The whole front of a roughness probe rides on this small shoe while a stylus just behind it reads the surface. Its path is the height reference for the trace.

- Seat: a channel in a steel foot, 1.6 mm wide, 0.9 mm deep and 2.8 mm long, open at both ends. The foot's underside stands 0.9 mm above the work.
- Radius along the trace: at least 40 mm, so that it rides over the roughness.
- It must tolerate a little sideways roll of the probe.
- It meets burrs and steps of up to 0.15 mm from either end.
- Load 0.4 N; traces of 17.5 mm at up to 1 mm/s on ground or turned metal, for years, without scratching the work or wearing flat.
- 1,000 are needed a year.

Years of sliding on hard metal call for something harder than the work that takes a polish, so I choose synthetic ruby. It is sawn from crystal, ground and lapped, which favours a plain prism with one curved face.

The prism is 2.8 mm long, 1.55 mm wide and 1.8 mm high. Half its height is bonded in the channel and half stands below the foot. The underside has the 40 mm radius along the trace and a 1.2 mm radius across. The long edges therefore sit 0.28 mm above the work, and a slight roll moves the contact without bringing an edge down.

Each end has a lead-in 0.35 mm long and 0.2 mm high, enough to climb a 0.15 mm step. About 2.1 mm of the long curve remains between them.

The model, in CadQuery:

```python
"""Skid. Ruby, crowned across and curved along the trace."""

import math

import cadquery as cq

LEG_L = 2.8
SKID_W, SKID_H, SKID_R, SKID_CROWN = 1.55, 1.8, 40, 1.2
RAMP_L, RAMP_H = 0.35, 0.2  # polished lead-in at both ends

skid = (
    cq.Workplane("YZ")
    .moveTo(-SKID_CROWN, SKID_CROWN)
    .threePointArc((0, 0), (SKID_CROWN, SKID_CROWN))
    .lineTo(SKID_CROWN, SKID_CROWN + SKID_H)
    .lineTo(-SKID_CROWN, SKID_CROWN + SKID_H)
    .close()
    .revolve(360, (0, SKID_R), (1, SKID_R))
    .intersect(
        cq.Workplane("XY").box(LEG_L, SKID_W, SKID_H, centered=(True, True, False))
    )
)

# The ramps follow the crown: round sections, widest at mid-length and clear
# of the skid there, narrowing by RAMP_H over the last RAMP_L of each end.
half = LEG_L / 2
end_z = SKID_CROWN + SKID_R - math.sqrt(SKID_R**2 - half**2)
start_z = SKID_CROWN + SKID_R - math.sqrt(SKID_R**2 - (half - RAMP_L) ** 2)
rise = (end_z - start_z) * half / RAMP_L
end_r = SKID_CROWN - RAMP_H
mid_r = end_r + RAMP_H * half / RAMP_L

ramps = (
    cq.Workplane("YZ", origin=(-half, 0, end_z))
    .circle(end_r)
    .workplane(offset=half)
    .center(0, -rise)
    .circle(mid_r)
    .workplane(offset=half)
    .center(0, rise)
    .circle(end_r)
    .loft(ruled=True)
)

result = skid.intersect(ramps)
```
